At a hob's gas inlet, a 16 x 1.5 mm steel pipe needs an end that a union nut can pull against a brass elbow. The nut slides on the pipe with a 16.5 mm hole in its lip, and its G1/2 thread has a 19.15 mm core; the elbow offers a flat end face with a 9 mm bore, and a rubber washer of 16 x 12 x 2 mm seals between the two. The joint must hold 150 mbar however hard a fitter turns the nut; 50,000 hobs a year use one each.

A fitter who overtightens a plain flat joint crushes the rubber. So the washer lies in a recess 16 mm wide and 1.6 mm deep: the nut squeezes it by 0.4 mm, a fifth, and then the collar's rim meets the elbow, metal to metal.

The collar's head is 18.4 mm across. That gives the nut's lip 0.95 mm to bear on all round and still passes the thread's core with almost 0.4 mm to spare. It is 4 mm thick, so 2.4 mm remain under the recess. The bore is 9 mm, like the elbow's.

A 12.75 mm spigot, 6 mm long, enters the pipe with 0.125 mm all round for brazing. The nut has to be on the pipe first.

It is turned from S235 bar in two set-ups and zinc-plated with the pipe.

The part in CadQuery (millimetres):

```python
"""Rail collar."""

import cadquery as cq

LEAD_IN = 0.5
RAIL_D = 16
RAIL_WALL = 1.5
SPIGOT_D, SPIGOT_L = RAIL_D - 2 * RAIL_WALL - 0.25, 6  # brazing gap off the spigot
RAIL_COLLAR_D = 18.4
RAIL_COLLAR_T = 4
INLET_BORE = 9
WASHER_D = 16
WASHER_RECESS = 1.6


def make_rail_end(d, thickness):
    """The collar's blank: its head, and below z = 0 the spigot that is brazed into the pipe."""
    return (
        cq.Workplane("XY")
        .circle(d / 2)
        .extrude(thickness)
        .faces("<Z")
        .workplane()
        .circle(SPIGOT_D / 2)
        .extrude(SPIGOT_L)
        .faces("<Z")
        .edges()
        .chamfer(LEAD_IN)
    )


collar = (
    make_rail_end(RAIL_COLLAR_D, RAIL_COLLAR_T)
    .faces(">Z")
    .workplane(origin=(0, 0, RAIL_COLLAR_T))
    .cboreHole(INLET_BORE, WASHER_D, WASHER_RECESS)
)

result = collar
```
